Our outdoor control box is a bent 2 mm steel sheet that forms back, floor and roof. One end has a wall with cable entries. You design the wall for the other end, which has none.

The box is 400 mm high outside and 110 mm deep from back to front. At the front, floor and roof turn outward in 24 mm lips. The door closes on a 12 mm wide foam strip that runs round the whole opening. Along floor and roof the strip's middle lies 4 mm outside the box, on the lips. Down the end it has nothing to press on but your part.

The box is pressure washed. It takes no load here. 60 a year.

With no entries and no load, a flat plate is enough: 2 mm S235 like the rest of the box, laser-cut and welded tight over the open end.

Its front edge is what matters. The door's foam presses on it, so the plate is exactly 110 mm deep and ends flush with the lips.

It is also higher than the box, 416 mm against 400. The 8 mm that stand over at top and bottom carry the front edge past the middle of the foam on the lips. Sealing edge and sealing face therefore meet at the corners, where water would otherwise find a gap. The same overhang gives a ledge for the weld along floor and roof. There are no holes and no bends.

CAD program (build123d, mm):

```python
"""Box wall. Y and Z count from the machine's origin: the box's back lies at Y = 345, and the underside of its floor at Z = 602. X = 0 is the face toward the box."""

import math
from build123d import *

NEAR, FAR = -1, 1
SIDES = (NEAR, FAR)
CLEAR = {3: 3.4, 4: 4.5, 6: 6.6, 8: 9, 10: 11, 12: 13.5, 14: 15.5, 16: 17.5}  # clearance holes, ISO 273 medium
TANK_Y = (170, 330)
SIDE_PAD_T = 15
BRACKET_Y = TANK_Y[1] + SIDE_PAD_T
BOX_Z = (602, 1002)
BOX_DEPTH = 110
BOX_T = 2
BOX_FRONT = BRACKET_Y + BOX_DEPTH
BOX_RIM = 8
GLAND_HOLE = 20.2
GLAND_Y = 400
GLAND_ZS = (640, 680, 720, 760)
ISOLATOR_Z = 880
ISOLATOR_D = 46
ISOLATOR_EARS = 68


def outline(points):
    """A face through corners (x, y) or (x, y, radius)."""
    runs = []
    for before, corner, after in zip(points[-1:] + points[:-1], points, points[1:] + points[:1]):
        at, radius = Vector(corner[:2]), corner[2] if len(corner) > 2 else 0
        back, ahead = (Vector(before[:2]) - at).normalized(), (Vector(after[:2]) - at).normalized()
        half = math.radians(back.get_angle(ahead)) / 2
        reach, crest = radius / math.tan(half), radius / math.sin(half) - radius
        runs.append((at + back * reach, at + (back + ahead).normalized() * crest, at + ahead * reach) if radius else (at,))
    edges = []
    for run, following in zip(runs, runs[1:] + runs[:1]):
        if len(run) == 3:
            edges.append(Edge.make_three_point_arc(*run))
        edges.append(Edge.make_line(run[-1], following[0]))
    return Face(Wire(edges))


def span(xs, ys, radius=0):
    """A rectangle between two x and two y."""
    return outline([(xs[0], ys[0], radius), (xs[1], ys[0], radius), (xs[1], ys[1], radius), (xs[0], ys[1], radius)])


def holes(diameter, points):
    """Round holes in the open sketch."""
    with Locations(*points):
        Circle(diameter / 2, mode=Mode.SUBTRACT)


ISOLATOR_SCREWS = [(GLAND_Y, ISOLATOR_Z + s * ISOLATOR_EARS / 2) for s in SIDES]
glands = False

with BuildPart() as part:
    with BuildSketch(Plane.YZ):
        add(span((BRACKET_Y, BOX_FRONT), (BOX_Z[0] - BOX_RIM, BOX_Z[1] + BOX_RIM)))
        if glands:
            holes(GLAND_HOLE, [(GLAND_Y, z) for z in GLAND_ZS])
            holes(ISOLATOR_D + 1, [(GLAND_Y, ISOLATOR_Z)])
            holes(CLEAR[6], ISOLATOR_SCREWS)
    extrude(amount=BOX_T)

result = part.part
```
